In a scissor lift, the hydraulic cylinder pushes on a frame through two plate lugs, and this crosspiece carries them between the frame's arms. The arms' inner faces are 168 mm apart, and the arms are 60 mm high, with a 6 mm wall and corners rounded to 8 mm. The lugs are 10 mm thick, are threaded onto the crosspiece and welded, and their middles lie 23.5 mm either side of its centre. Together they bring up to 22.4 kN, along a line that then passes 140 mm from the crosspiece's axis. The load returns with every lift. Two per cart make 600 a year, in damp air.

Twisting governs: 22.4 kN × 140 mm = 3.14 kN m, half of it to each arm. An open section would be far too soft, so this is a closed box tube. Its square outline also keys the lugs, which a round tube would leave to the welds alone.

The section is 50 × 50 × 5 in S355. Shear from twisting is 1,570 N m / (2 × 2,000 mm² × 5 mm) = 79 MPa. Each lug's 11.2 kN acts 60.5 mm from an arm and adds 678 N m of bending, about 60 MPa. Combined, that is about 150 MPa. In the middle of a wall that lies along the load, bending fades, but the 11.2 kN itself adds 28 MPa of shear: 107 MPa in all, which counts as about 185 MPa of tension. Against a yield of 355, that is a fair reserve for welds loaded on every lift.

At 50 mm high, the tube stays 5 mm inside the arm's height above and below, but the arm's rounded corners leave a flat of only 44 mm. The tube's upper and lower walls reach 3 mm past it, and a 5 mm fillet there would have a throat of about 2 mm, which twisting alone loads to nearly 200 MPa. So the upper and lower walls are bevelled at 45° at both ends, down to a nose of 0.5 mm that melts into the root, and the weld goes through their full 5 mm. The sides take a plain fillet.

It is sawn square to 168 mm, then bevelled. The arms close both ends, so a 4 mm hole in the middle vents it.

The model, in CadQuery:

```python
"""Lug tube."""

import cadquery as cq

ARM_TUBE = (40, 60, 3, 4)  # only the width, 40, is used; the arms at this tube have a 6 wall and 8 corners
LUG_TUBE = (50, 50, 5, 8)
VENT = 4  # lets the air out of closed tubes
BEVEL = 4.5  # at the ends of the upper and lower walls, for a weld through the full wall; the 0.5 nose melts in
INNER_Y = 104

length = 2 * INNER_Y - ARM_TUBE[0]

w, h, wall, corner = LUG_TUBE
bore = cq.Workplane("XY").box(length, w - 2 * wall, h - 2 * wall).edges("|X").fillet(corner - wall)
bevelled = cq.Workplane("XY").box(length, 2 * w, h).edges("|Y").chamfer(BEVEL)
vent = cq.Workplane("XY").circle(VENT / 2).extrude(-h / 2)

tube = (
    cq.Workplane("XY")
    .box(length, w, h)
    .edges("|X")
    .fillet(corner)
    .intersect(bevelled)
    .cut(bore)
    .cut(vent)
)

result = tube
```
